Between the enamelled coils of a 540 V servo motor and the bare steel of each stator slot there must be insulation, and it must leave the slot to the copper. The slot runs 105 mm along the core between two 15 mm teeth set 30° apart, from 51.5 to 76 mm radius, with 0.8 mm corner radii and a 3.5 mm mouth toward the bore, which an 11 mm wide wedge closes from inside after winding. The winding runs near 125 °C, a needle lays the wire under tension, and 48,000 pieces are needed a year.

What counts here is a thin, unbroken barrier that a needle can't push aside. A laminate of PET film between two aramid papers, 0.3 mm thick in all, is cut from the roll on a steel-rule die and creased hot over a form.

It follows the whole slot, sides and back, and folds over both tooth shoes as far as the mouth. The wedge then laps it by almost 4 mm on each side, so no straight path leads from wire to steel. The folds take the slot's 0.8 mm radii, so the laminate lies against the iron.

At 111 mm it stands 3 mm out of the core at each end, which lengthens the surface path round the sharp edge of the stack.

Plain PET film lasts to about 130 °C. That limit holds for the hottest spot, and in a winding near 125 °C the hottest turns run some 10 °C higher, at about 135 °C. Plain film would therefore miss by about 5 °C and age early. The laminate is rated for 155 °C, about 20 °C above the hottest turns, and takes no more room from the copper. The winding temperature still has to be watched.

The model, in OpenSCAD:

```openscad
// Slot liner.

$fn = 96;

TEETH = 12;
STACK_L = 105;
STATOR_BORE = 100;
TOOTH_W = 15;
SHOE_BACK = 53.5;
SHOE_TIP = 1.5;
SLOT_BOTTOM = 73.5;
SLOT_MOUTH = 3.5;
SLOT_R = 0.8;
LINER_T = 0.3;  // PET film between two aramid papers, rated for 155 °C
LINER_OVER = 3;
TOOTH_PITCH = 360 / TEETH;

function reversed(points) = [for (i = [len(points) - 1 : -1 : 0]) points[i]];

// Both halves of an outline that is symmetric about x.
function mirrored(points) =
    concat(points, [for (p = reversed(points)) if (p[1] != 0) [p[0], -p[1]]]);

// A point beside the tooth on the x axis, turned so that its slot lies on the x axis.
function slot_point(x, y) =
    let (a = TOOTH_PITCH / 2)
    [x * cos(a) + y * sin(a), x * sin(a) - y * cos(a)];

// Unit normal on the left of the line from a to b.
function normal(a, b) = [a[1] - b[1], b[0] - a[0]] / norm(b - a);

// Arc round the clockwise corner b, moved inwards by d from its fillet.
function corner_arc(a, b, c, d) =
    let (
        n1 = normal(a, b),
        n2 = normal(b, c),
        centre = b - SLOT_R * (n1 + n2) / (1 + n1 * n2),
        start = atan2(n1[1], n1[0]),
        turn = acos(n1 * n2),
        steps = ceil($fn * turn / 360)
    )
    [for (i = [0 : steps])
        let (t = start - turn * i / steps)
        centre + (SLOT_R - d) * [cos(t), sin(t)]];

// The clockwise path p with filleted corners, moved inwards by d.
function fillet_polyline(p, d = 0) =
    let (n = len(p) - 1)
    concat(
        [p[0] - d * normal(p[0], p[1])],
        [for (i = [1 : n - 1]) each corner_arc(p[i - 1], p[i], p[i + 1], d)],
        [p[n] - d * normal(p[n - 1], p[n])]
    );

SHOE_CORNER = [sqrt(pow(STATOR_BORE / 2 + SHOE_TIP, 2) - pow(SLOT_MOUTH, 2) / 4), SLOT_MOUTH / 2];
SLOT_CORNERS = [
    slot_point(SHOE_BACK, TOOTH_W / 2),
    slot_point(SLOT_BOTTOM, TOOTH_W / 2),
    [SLOT_BOTTOM / cos(TOOTH_PITCH / 2), 0]
];
LINER_L = STACK_L + 2 * LINER_OVER;
LINER_PATH = mirrored(concat([SHOE_CORNER], SLOT_CORNERS));

module liner() {
    translate([0, 0, -LINER_OVER])
        linear_extrude(height = LINER_L)
            polygon(concat(
                fillet_polyline(LINER_PATH),
                reversed(fillet_polyline(LINER_PATH, LINER_T))
            ));
}

liner();
```
